- Job: hold the outer ring of a motor's front ball bearing in its aluminium hub, so that the shaft cannot move lengthwise.
- Bearing: outer ring 80 mm outside. Its seal and turning parts lie within 68.8 mm diameter.
- Hub: 106 mm across, with six M5 threads evenly spaced on a 92 mm circle. The bearing stands 0.2 mm proud of the hub's face.
- Load: the rotor's weight, 125 N, when the shaft points up, and knocks on the shaft end; each screw is tightened to 3 kN.
- Live windings begin at radius 62.8 mm, 1.7 mm behind the bearing's face; keep 5 mm away.
- Inside a closed motor, warm and dry, but stored for months before assembly.
- 2,000 a year.

A flat ring is all this job needs, so it is laser cut from 4 mm S355, with no tool to pay for. Tumbling takes off the burrs, which could otherwise drop into the bearing, and zinc protects it in storage.

The 72 bore is the main choice. It covers the outer ring by 4 all round and stays 1.6 outside the seal and turning parts. The plate spans the 0.2 step between bearing and hub, so tightening the screws presses it on the ring first.

The outside matches the hub at 106. That leaves 4.25 of steel beyond the 5.5 screw holes and about 10 to the windings. Six screws at 3 kN give 18 kN, far above the rotor's 125 N.

The model, in CadQuery:

```python
"""Clamp plate."""

import cadquery as cq

M5_CLEAR = 5.5
CLAMP_D, CLAMP_BORE, CLAMP_T = 106, 72, 4
CLAMP_PCD = 92
CLAMP_SCREWS = 6

result = (
    cq.Workplane("XY")
    .circle(CLAMP_D / 2)
    .circle(CLAMP_BORE / 2)
    .polarArray(CLAMP_PCD / 2, 0, 360, CLAMP_SCREWS)
    .circle(M5_CLEAR / 2)
    .extrude(CLAMP_T)
)
```
